Inside the thick back cover of a children's book, this piece fills the space round a sound module, so that the cover is flat and the module carries no load from the pages. Take x from the page folds and y from mid-height. The cover is 150 mm square with 8 mm outer corners. The module is 110 x 54 mm with 4 mm corners, centred at x = 64, and stands 7.8 mm high on the cover's skin; tape needs a little room above it. Four film strips, 4 mm wide, leave its spine end at y = -12, -4, 4 and 12 and must reach the spine. Near the folds the skin's crease presses up to 0.4 mm into this piece. The whole book may weigh 250 g. The yearly need is 20,000.

Foam suits this: it weighs little over a volume of 128 cm³, where card at 0.7 g/cm³ would weigh 90 g, and it gives way where the crease presses in.

It is 8 mm thick, 0.2 mm above the module, which leaves room for tape and keeps the pages' weight on the foam.

A steel-rule die cuts it. Thick foam bulges under the blade, so no web should be narrower than the foam is thick. The narrowest, between hollow and spine, is 8 mm. The hollow goes right through and has 0.5 mm of play round the module. A mouth 30.8 mm wide opens it to the spine, so all four strips pass with 1.4 mm to spare at each side.

CAD program (CadQuery, mm):

```python
"""Back core."""

import cadquery as cq

PAGE = 150
CORNER_R = 8
CORE_T = 8
FOLD_X = 0.5  # the folds end and the boards begin here
PATCH_AT = {1: (96, -29), 2: (70, 40), 3: (110, 10), 5: (65, -45)}  # by leaf, for four sounds
LANE_PITCH = 8  # the tails cross the spine side by side, over 60 mm from its open ends
POCKET_PLAY = 0.5
MODULE = (56, 0, 0)
WALL = 1.2
TRAY_X, TRAY_L, TRAY_W, TRAY_R = 8, 110, 54, 4
STALLS_W = len(PATCH_AT) * LANE_PITCH + WALL

page = (
    cq.Workplane("XY", origin=(FOLD_X, 0, 0))
    .box(PAGE - FOLD_X, PAGE, CORE_T, centered=(False, True, False))
    .edges("|Z and >X")
    .fillet(CORNER_R)
)

# hollow for the module, mouth for the tails
hollow = (
    cq.Workplane("XY", origin=MODULE)
    .center(TRAY_X, 0)
    .rect(TRAY_L + 2 * POCKET_PLAY, TRAY_W + 2 * POCKET_PLAY)
    .extrude(CORE_T)
    .edges("|Z")
    .fillet(TRAY_R)
)
mouth = (
    cq.Workplane("XY", origin=MODULE)
    .center(TRAY_X - PAGE / 2, 0)
    .rect(PAGE, STALLS_W - 2 * WALL)
    .extrude(CORE_T)
)

core = page.cut(hollow).cut(mouth)

result = core
```
